Please design the column that holds up one end of a measuring machine's moving beam; 150 a year. Datum: middle of the slider's top face, x right, y back, z up.

Below, the slider takes six M8 screws from underneath (x ±55; y -115, 5, 125) and two 6 mm pins (x 0; y -115, 125). On top, at z 714, the beam takes four M10 screws (x 0, 63; y -4, 74) and two 6 mm pins (x 32; y -10, 82). A 4 mm air hose rises inside from x 32, y 60 to x 32, y 35.

On the right, at x 95, M4 threads hold a cover (y 0, 90; z 96, 656) and a cable arm (y 88, 108; z 466). Cables run behind y 185.

The beam's far end floats, so the column alone resists 105 N front to back or sideways and 85 N m of twist at the top, plus 600 N down. Stiffness counts, and so does moving weight.

Twist is the hard load, and a closed box resists it best for its weight. The column is a hollow A356 sand casting with 10 mm walls, poured round a core. It tapers from 190 x 310 at the foot to 120 x 158 at the top, because the bending moment grows downward and the slider's screws stand wide apart.

Even if the small top section ran the full height, 85 N m would twist it only 85,000 x 714 / (26,000 x 2.05e7) = 0.11 mrad.

Both ends are 16 mm thick, to be faced and to give the M8 and M10 screws their thread. Their openings, 60 and 40 mm, support the core in the mould and later pass the air hose. Front and rear walls lean about 1.5 degrees each way from a parting line at x 32, so the pattern draws. The right wall stays upright to take the cover and cable arm. Pin holes are reamed to 5.98 for a press fit.

The part in FreeCAD (millimetres):

```python
"""Column. x and y as in the brief; z = 0 lies 34 below the slider's top face, so the foot is at z 34 and the top at z 748."""

import math
import FreeCAD as App
import Part
from FreeCAD import Vector

PX, PY, PZ = Vector(1, 0, 0), Vector(0, 1, 0), Vector(0, 0, 1)


def grid(xs, ys, zs):
    """All points with these coordinates; each is one number or several."""
    xs, ys, zs = (v if isinstance(v, (tuple, list)) else (v,) for v in (xs, ys, zs))
    return [Vector(x, y, z) for x in xs for y in ys for z in zs]


def both(size, middle=0):
    return (middle - size, middle + size)


DOWEL_TIGHT = 5.98
DRAFT = math.tan(math.radians(1))
TABLE_Z = 750
RAIL_H = 80
RAIL_TOP = TABLE_Z + RAIL_H
WALL_IN, WALL_OUT = 19, 34
WALL = WALL_OUT - WALL_IN
CLIP_ARM_SCREWS = grid((0, 20), 0, 0)
BEAM_Z = 1578
COLUMN_Z = (WALL_OUT, BEAM_Z - RAIL_TOP)
COLUMN_LEFT, COLUMN_RIGHT, COLUMN_FRONT, COLUMN_REAR = (-95, -25), 95, (-150, -38), (160, 120)  # at foot and top
COLUMN_WALL, COLUMN_END_T, COLUMN_R, COLUMN_PARTING = 10, 16, 18, 32
COLUMN_EYES = ((60, 60), (35, 40))  # y and diameter of the core's openings in foot and top
FOOT_BOLTS, FOOT_DOWELS = grid(both(55), (-115, 5, 125), WALL_IN), grid(0, (-115, 125), WALL_OUT)
TOP_BOLTS, TOP_DOWELS = grid((0, 63), (-4, 74), COLUMN_Z[1]), grid(COLUMN_PARTING, (-10, 82), COLUMN_Z[1])
COVER_POSTS = grid(COLUMN_RIGHT, (0, 90), (130, 690))
COLUMN_CLIP_ARM = App.Placement(Vector(COLUMN_RIGHT, 88, 500), App.Rotation(PY, PZ, PX))


def outline(corners, z):
    """A wire at height z through corners (u, v) or (u, v, radius)."""
    points = [Vector(c[0], c[1], z) for c in corners]
    path = []  # start, middle and end of each corner
    for i, (u, v, *radius) in enumerate(corners):
        p = points[i]
        if not radius:
            path.append((p, p, p))
            continue
        r = radius[0]
        a = (points[i - 1] - p).normalize()
        b = (points[(i + 1) % len(points)] - p).normalize()
        half = a.getAngle(b) / 2
        t = r / math.tan(half)
        path.append((p + a * t, p + (a + b).normalize() * (r / math.sin(half) - r), p + b * t))
    edges = []
    for (start, middle, end), following in zip(path, path[1:] + path[:1]):
        if start != end:
            edges.append(Part.Arc(start, middle, end).toShape())
        edges.append(Part.LineSegment(end, following[0]).toShape())
    return Part.Wire(edges)


def drill(points, way, d, depth):
    """Holes from these points; threads are drawn at their major diameter."""
    return [Part.makeCylinder(d / 2, depth, p, way) for p in points]


def on(place, points):
    """Points given in a place's coordinates, in those around it."""
    return [place.multVec(p) for p in points]


def shifted(points, by):
    return [p + by for p in points]


def along(pair, z, zs):
    """A size that runs straight from the first of a pair at the foot to the second at the top."""
    return pair[0] + (pair[1] - pair[0]) * (z - zs[0]) / (zs[1] - zs[0])


def column_section(z, wall=0):
    """Front and rear walls lean in from the parting by the draft."""
    left, front, rear = (along(pair, z, COLUMN_Z) + wall * s for pair, s in ((COLUMN_LEFT, 1), (COLUMN_FRONT, 1), (COLUMN_REAR, -1)))
    right, r = COLUMN_RIGHT - wall, COLUMN_R - wall
    a, b = (1.5 * DRAFT * abs(x - COLUMN_PARTING) for x in (left, right))
    return outline([(left, front + a, r), (COLUMN_PARTING, front), (right, front + b, r), (right, rear - b, r), (COLUMN_PARTING, rear), (left, rear - a, r)], z)


def column_room():
    room = Part.makeLoft([column_section(z, COLUMN_WALL) for z in (COLUMN_Z[0] + COLUMN_END_T, COLUMN_Z[1] - COLUMN_END_T)], True, True)
    # the edges around the floor and the ceiling
    ends = [e for e in room.Edges if abs(e.Vertexes[0].Z - e.Vertexes[-1].Z) < 0.01]
    return room.makeFillet(5, ends)


column = Part.makeLoft([column_section(z) for z in COLUMN_Z], True, True)
column = column.cut(column_room())

holes = []
for (y, d), z, way in zip(COLUMN_EYES, COLUMN_Z, (PZ, -PZ)):
    holes += drill([Vector(COLUMN_PARTING, y, z)], way, d, COLUMN_END_T + 1)
holes += drill(shifted(FOOT_BOLTS, PZ * WALL), PZ, 8, COLUMN_END_T + 1)
holes += drill(FOOT_DOWELS, PZ, DOWEL_TIGHT, COLUMN_END_T + 1)
holes += drill(TOP_BOLTS, -PZ, 10, COLUMN_END_T + 1)
holes += drill(TOP_DOWELS, -PZ, DOWEL_TIGHT, COLUMN_END_T + 1)
holes += drill(COVER_POSTS + on(COLUMN_CLIP_ARM, CLIP_ARM_SCREWS), -PX, 4, COLUMN_WALL + 1)
column = column.cut(holes)

result = column
Part.show(result)
```
